- Anchors one end of a gas spring that balances a loading flap.
- Datum: the spring's pin axis. The surface that carries the lug is parallel to this axis and 62 mm from it.
- That surface is a 10 mm steel wall at one end of the spring and a 3 mm steel sheet at the other; one design must suit both.
- The pin is a shoulder screw, 10 mm diameter and 12 mm long, with an M8 thread 13 mm long. The spring's eye is 10 mm thick.
- Load: 400 N along the spring. As the flap opens, the spring swings by about 20° against the wall and 70° against the sheet.
- Damp barn air with ammonia.
- 48 a year, four to a machine.

The load is small: 400 N at 62 mm is 25 N m. What matters is where it enters the 3 mm sheet. I give the lug a foot 100 mm long, so that the weld spreads the moment, and taper it to 20 mm at the tip.

It is laser-cut from 10 mm S355 and welded on. At the foot the bending stress is 25 000 / (10 × 100² / 6) = 1.5 N/mm², so the thickness comes from the thread instead. Ten millimetres holds the M8 screw over 1.25 diameters without a nut, and the screw can be fitted from the spring's side alone.

The tapped hole has 10 mm of metal beyond it. The tip's corners are rounded to 14 mm, since people load feed beside it. The lug is symmetrical, so it fits left or right. It is tumbled to take off the burrs and painted with the part it is welded to.

The part in CadQuery (millimetres):

```python
"""Stay lug. Origin on a gas spring's pin, y away from the wall or the flap"""

import cadquery as cq

LUG_T = 10
STAY_OUT = 62


lug = (
    cq.Workplane("XY")
    .polyline([(-50, -STAY_OUT), (50, -STAY_OUT), (10, 14), (-10, 14)])
    .close()
    .moveTo(0, 0)
    .circle(4)
    .extrude(LUG_T / 2, both=True)
    .edges("|Z")
    .edges(">Y")
    .fillet(14)
)

result = lug
```
